- Bearing for a flat steel link that hangs a mower deck; one at each end of four links, so 3,200 a year.
- Link: 5 mm thick, 14 mm hole, painted. Paint and plate tolerance can add 0.4 mm to its thickness.
- It swings slowly, through about 120 degrees at one end and 52 at the other, whenever the cutting height changes.
- An M10 bolt with a 17.5 mm head clamps the bearing against a 6 mm steel plate. The link must stay free with the bolt at 25 N m, about 12.5 kN.
- Keep the link 1 mm off that plate.
- Pull: 650 N in use, 2.3 kN when a lowered deck hits a stump.
- Wet grass and dust; nobody greases it.

The bolt has to be tight and the link loose, so the bush is clamped and the link turns on it. Phosphor bronze runs against steel without regular grease and doesn't rust.

The barrel is 13.9 mm in the 14 mm hole. A coat of 0.06 to 0.1 mm on the hole's wall would narrow it by 0.12 to 0.2 mm, and the barrel wouldn't go in: both holes of the link must be reamed to 14 mm after painting. It stands 5.6 mm above its flange: 5 for the link and 0.6 for play, of which paint and tolerance may take 0.4. The flange, 20 mm wide and 1 mm thick, keeps the link off the plate. The bore of 10.2 mm fits closely on the M10 bolt.

Clamping puts 12.5 kN on the chamfered end's 57 mm², or 218 MPa, so the torque must not go higher. The bar must be hard-drawn, with a proof stress of at least 300 MPa: cast phosphor bronze yields at about 150 MPa and would be crushed. The link presses with 650 / (5 x 13.9) = 9 MPa in use, and 33 MPa at a stump.

It is turned, drilled and parted off the bar in one go.

The part in CadQuery (millimetres):

```python
"""Hanger bush."""

import cadquery as cq

END_PLAY = 0.6  # of a link on its bush: the plate's tolerance and two coats of powder take 0.4
RUN_PLAY = 0.1  # comes off the bush
LINK_HOLE = 14
LINK_FLANGE_D = 20
LINK_FLANGE_T = 1
HANGER_T = 5
flange_d = LINK_FLANGE_D
flange_t = LINK_FLANGE_T
hole = LINK_HOLE
grip = HANGER_T
bore = 10.2
play = RUN_PLAY

bush = (
    cq.Workplane("XY")
    .circle(flange_d / 2)
    .extrude(flange_t)
    .faces(">Z")
    .workplane()
    .circle((hole - play) / 2)
    .extrude(grip + END_PLAY)
    .faces(">Z")
    .edges()
    .chamfer(END_PLAY / 2)
    .faces(">Z")
    .workplane()
    .hole(bore)
)

result = bush
```
